A torch hose leaves the wire feeder on a welding robot's elbow and slides through a wire eye some way ahead. This piece carries the eye.

- Root: welded to the top of a 6 mm steel plate. About 41 mm of length is free there, behind the plate's front edge.
- Eye: its 6 mm wire is welded along the top of the piece, which must be straight and level there for at least 25 mm. The far end lies 314 mm from the plate's edge, measured level and in line with the piece, and the wire's underside 63 mm above the plate.
- Load: 50 N at the far end in any direction, when the hose snags. It must spring back.
- The hose swings all round it, so there must be no sharp edges or corners.
- Spatter and dust. 400 a year.

The load can come from any side, and a hose rubs past, so a round rod is the natural section. It is equally strong all round and has no edges along its length. Its far end, if simply cut square, would have a sharp rim for the hose to rub on, so that rim is rounded to a 2 mm radius.

At the plate's edge the snag gives 50 × 0.314 = 15.7 N m. A 10 mm rod has a section modulus of 98 mm³, so the stress is about 160 MPa. Tempered 42CrMo4 springs back from that with plenty in hand, which I want because the weld softens the steel at the root. The end gives way by about 5 mm. This steel has to be preheated for welding.

Two bends of 30 mm radius shape it. A straight foot of 44 mm has 41 mm on the plate. The rod then climbs at 11° over 272 mm and levels out into a 32 mm tip, which the eye's wire is welded along. The rounded rim leaves 30 mm of the tip straight. The climb brings the top of the tip to 63 mm above the plate.

The piece is painted together with the plate after welding.

The part in FreeCAD (millimetres):

```python
"""Hose stay. Its far end points along -y.

y = 0 is the start of the first bend, 3 mm ahead of the plate's edge; z = 0 is the foot's axis, 5 mm above the plate.
"""

import math

import FreeCAD as App
import Part
from FreeCAD import Vector

STAY_D = 10
STAY_FOOT = 44
STAY_RUN = 272
STAY_TIP = 32
STAY_ANGLE = 11
STAY_BEND = 30
STAY_ROUND = 2  # on the far end's rim, where the hose rubs past


def bend(angle):
    """The way from the level end of a bend to the point at this angle along it."""
    a = math.radians(angle)
    return Vector(0, -STAY_BEND * math.sin(a), STAY_BEND * (1 - math.cos(a)))


def stay_path():
    a = math.radians(STAY_ANGLE)
    foot = Vector(0, STAY_FOOT, 0)
    start = Vector(0, 0, 0)
    up = bend(STAY_ANGLE)
    run = up + Vector(0, -STAY_RUN * math.cos(a), STAY_RUN * math.sin(a))
    level = run + bend(STAY_ANGLE)
    tip = level + Vector(0, -STAY_TIP, 0)
    return Part.Wire([
        Part.LineSegment(foot, start).toShape(),
        Part.Arc(start, bend(STAY_ANGLE / 2), up).toShape(),
        Part.LineSegment(up, run).toShape(),
        Part.Arc(run, level - bend(STAY_ANGLE / 2), level).toShape(),
        Part.LineSegment(level, tip).toShape(),
    ])


disc = Part.Wire([Part.Circle(Vector(0, STAY_FOOT, 0), Vector(0, 1, 0), STAY_D / 2).toShape()])
stay = stay_path().makePipeShell([disc], True, False)

far_end = min(stay.Faces, key=lambda f: f.CenterOfMass.y)
far_y = far_end.CenterOfMass.y
rim = [e for e in stay.Edges if abs(e.CenterOfMass.y - far_y) < 0.01]
stay = stay.makeFillet(STAY_ROUND, rim)

result = stay
Part.show(result)
```
